An upright wall splits a jewellery drawer lengthwise, with ring rolls on one side and an open tray on the other. It is fixed to the rolls' floor card and serves as the grip for lifting the whole pad out.

Heights are from the top of that card:
- The drawer's end walls are 119 mm apart, and its rim is 25.5 mm up.
- The card is 1.5 mm thick. At mid-length it has a slot 40.4 mm long and 4 mm wide, open toward the tray.
- Velvet 0.5 mm thick will cover both faces and the top edge. Covered, the wall may be 5 mm thick.
- A screw head, 5 mm across, stands 2.1 mm out of the front end wall, 11 mm up on the divider's centreline. The pad must lift straight past it.
- 50,000 a year.

Under velvet, plain chipboard will do, die-cut in one stroke. At 4 mm it fills the card's slot and comes to 5 mm when covered.

The board is 118.6 mm long, with 0.2 mm free at each end, and stands 24.5 mm above the card. With its velvet it ends 0.5 mm below the drawer's rim. A tenon 40 mm long and 1.5 mm deep drops into the slot and is glued, so the lifting pull does not depend on the narrow edge alone.

The front end is cut back 2.3 mm from the foot up to 13.9 mm. The screw head's top is at 13.5 mm, so it clears by 0.4 mm. As the notch is open at the bottom, the divider passes the head on its way up.

The part in CadQuery (millimetres):

```python
"""Divider. It stands on the roll card, y = 0, and is tenoned into it."""

import cadquery as cq

DRAWER_L = 127
DRAWER_H = 29.5
CLOTH = 0.5
BOARD = 3
BASE_T = 1.5
TENON = 40
JOINT_PLAY = 0.4
RIM = BOARD + 2 * CLOTH
CORE_Z, CORE_H = 2 * CLOTH, DRAWER_H - 3 * CLOTH
INNER_L = DRAWER_L - 2 * RIM
LINER_Z = CORE_Z + BASE_T
KNOB_Z = CORE_Z + CORE_H / 2
PAD_Z = LINER_Z + BASE_T  # the roll card lies on the bare base
DIVIDER_W, DIVIDER_H = 5, DRAWER_H - CLOTH - PAD_Z
SCREW_HEAD_D = 5
SCREW_HEAD_H = 2.1
NOTCH_L, NOTCH_H = SCREW_HEAD_H + JOINT_PLAY, KNOB_Z + SCREW_HEAD_D / 2 + JOINT_PLAY - PAD_Z  # the divider clears the head

divider = (
    cq.Workplane("XY")
    .box(INNER_L - JOINT_PLAY, DIVIDER_H - CLOTH, DIVIDER_W - 2 * CLOTH, centered=(True, False, False))
    .moveTo(0, 0)
    .rect(TENON, 2 * BASE_T)
    .extrude(DIVIDER_W - 2 * CLOTH)
    .moveTo(INNER_L / 2, 0)
    .rect(2 * NOTCH_L, 2 * NOTCH_H)
    .cutThruAll()
)

result = divider
```
